Rear plate of a 7 inch desktop screen. Datum: middle of the plate, y up.

- In front lies a spacer frame, 177 × 126 mm outside, with side bars 5.8 mm wide.
- Four M2.5 screws clamp the stack at (±78.5, ±57.5), with nuts on this part's rear.
- The display's four posts, 7 mm across, bear on it at (±76, ±46).
- The display's sockets fill 34 × 8 mm at (0, −36), and are used from behind.
- Two upright feet, 5 mm thick, are bonded in at x = ±84. Their tongues are 20 mm long, from y = −33 to −13, and enter 2.8 mm.
- The feet carry the whole screen, about 4 N, and light finger pushes.
- Indoor use. 1,500 a year.

This is a flat plate with openings, so it is laser cut with no tooling. Acrylic lets the feet be cemented in. At 3 mm it takes the feet's 2.8 mm tongues without their touching the frame in front.

The outline follows the frame, 177 × 126 mm, with 5 mm corners. The screw holes are 2.9 mm. The foot slots are 5.2 × 20.2 mm, 0.1 mm wider all round than the tongues, for cement. They fix the feet's position and angle while it sets.

Outside each slot only 1.9 mm of acrylic is left. That is the weak spot; the side bar in front backs it up, but the screen shouldn't be lifted by one foot.

The socket opening is 40 × 14 mm, 3 mm clear on every side for the plugs, with 3 mm corner radii.

The model, in CadQuery:

```python
"""Screen back."""

import cadquery as cq

M25_CLEAR = 2.9
SCREEN_L = 177
SCREEN_H = 126
BEZEL_T = 3
FOOT_T = 5
SCREEN_HOLES = [(x, y) for x in (-78.5, 78.5) for y in (-57.5, 57.5)]
SCREEN_FOOT_X = 84
FOOT_TAB = (30, 50)
SCREEN_SOCKETS = (0, -36)


def rounded(length, width, radius, t, x=0, y=0):
    return (
        cq.Workplane("XY")
        .box(length, width, t, centered=(True, True, False))
        .edges("|Z")
        .fillet(radius)
        .translate((x, y, 0))
    )


def screen_plate(t):
    return (
        rounded(SCREEN_L, SCREEN_H, 5, t)
        .faces(">Z")
        .workplane(origin=(0, 0, 0))
        .pushPoints(SCREEN_HOLES)
        .hole(M25_CLEAR)
    )


foot_y = (FOOT_TAB[0] + FOOT_TAB[1] - SCREEN_H) / 2
foot_slots = (
    cq.Workplane("XY")
    .pushPoints([(x, foot_y) for x in (-SCREEN_FOOT_X, SCREEN_FOOT_X)])
    .rect(FOOT_T + 0.2, FOOT_TAB[1] - FOOT_TAB[0] + 0.2)
    .extrude(BEZEL_T)
)

result = (
    screen_plate(BEZEL_T)
    .cut(foot_slots)
    .cut(rounded(40, 14, 3, BEZEL_T, *SCREEN_SOCKETS))  # HDMI and USB sockets
)
```
